Gas that has left the wafer carrier must pass a humidity probe and an oxygen probe on its way out. Design the block that joins valves, probes and exhaust; 30 a year.

Datum: the mounting face z = 0 on a sheet panel, x along the block from its centre. Two M4 screws come through the panel at x = ±48 and reach 6 mm in. On one long side, 21 mm from the centreline and at z = 22, sit two return valves (G3/8, x = -64 and -20) and a flushing valve (G1/4, x = 21). The exhaust elbow (G1/2) is on the end at x = 82, also at z = 22. The probes screw in from above on a face at z = 41: humidity M12x1 at x = 29 with an 18 mm tip, oxygen M16x1 at x = 60 with a 16 mm tip.

Flow is up to 50 L/min of nitrogen at under 2 kPa, so losses count. This gas never returns to a wafer.

Every stream has to meet both probes, so one straight gallery runs the length of the block and leaves past them at the exhaust end. All three valves enter upstream.

The gallery is 19 mm, the tap drill of the G1/2 port carried on to 154 mm deep. One drilling makes port and passage, and a bore that wide costs little pressure. The blind end needs no plug.

The side ports' drills run 17 mm in and break into the gallery. The probe holes go down to its axis, so the tips stand 8.5 and 6.5 mm in the stream.

The block is 164 x 42 x 41 mm. With the axis at z = 22, there is 12.5 mm under the gallery, enough for blind M4 threads that cannot leak.

Its gas never reaches a wafer, so anodised 6061 does and stainless would just add milling time. It is milled from bar, one set-up for each face with ports.

The part in OpenSCAD (millimetres):

```openscad
// Sensor chamber.

$fn = 96;
eps = 0.01;

ALU = 2.28;
M4_PITCH = 0.7;
FINE = 1;
G4 = 13.157;
G38 = 16.662;
G4_PITCH = 1.337;
G2 = 20.955;
G2_PITCH = 1.814;
BLOCK_H = 41;
CHAMBER_L = 164;
CHAMBER_HALF = 21;
CHAMBER_AXIS = 22;
HUMIDITY_THREAD = 12;
OXYGEN_THREAD = 16;
PORT_DEPTH = 17;
PORT_THREAD = 10;
PROBE_DEPTH = 19;
RETURN_GALLERY_L = 154;
RETURN_PLACES = [21, -20, -64];  // bypass, FOSB, FOUP: the gas of each passes both probes on its way to the exhaust
HUMIDITY_X = 29;
OXYGEN_X = 60;
SCREW_X = 48;

// The tap drill; over 13 they come in steps of 0.5.
function core(d, pitch) =
    let (size = d - pitch + 0.001)
    size > 13 ? floor(size / 0.5) / 2 : round(size * 10) / 10;

// Blind thread down from the origin; the tap drill goes two pitches further, or on into a gallery, and leaves its point.
module tap(d, depth, pitch, core_depth = undef) {
    r = core(d, pitch) / 2;
    bottom = is_undef(core_depth) ? depth + 2 * pitch : core_depth;
    rotate_extrude()
        polygon([
            [0, eps], [d / 2, eps], [d / 2, -depth],
            [r, -depth], [r, -bottom], [0, -bottom - 0.6 * r]
        ]);
}

// A return valve's port in the +y face.
module return_port(x, d) {
    translate([x, CHAMBER_HALF, CHAMBER_AXIS])
        rotate([-90, 0, 0])
            tap(d, PORT_THREAD, G4_PITCH, PORT_DEPTH);
}

difference() {
    translate([-CHAMBER_L / 2, -CHAMBER_HALF, 0])
        cube([CHAMBER_L, 2 * CHAMBER_HALF, BLOCK_H]);

    // exhaust port and return gallery
    translate([CHAMBER_L / 2, 0, CHAMBER_AXIS])
        rotate([0, 90, 0])
            tap(G2, 12, G2_PITCH, RETURN_GALLERY_L);

    // return valves
    return_port(RETURN_PLACES[0], G4);
    for (i = [1, 2])
        return_port(RETURN_PLACES[i], G38);

    // humidity and oxygen probes
    translate([HUMIDITY_X, 0, BLOCK_H])
        tap(HUMIDITY_THREAD, 8, FINE, PROBE_DEPTH);
    translate([OXYGEN_X, 0, BLOCK_H])
        tap(OXYGEN_THREAD, 8, FINE, PROBE_DEPTH);

    // mounting screws, measured from the back of the panel
    for (s = [-1, 1])
        translate([s * SCREW_X, 0, -ALU])
            rotate([180, 0, 0])
                tap(4, ALU + 7, M4_PITCH);
}
```
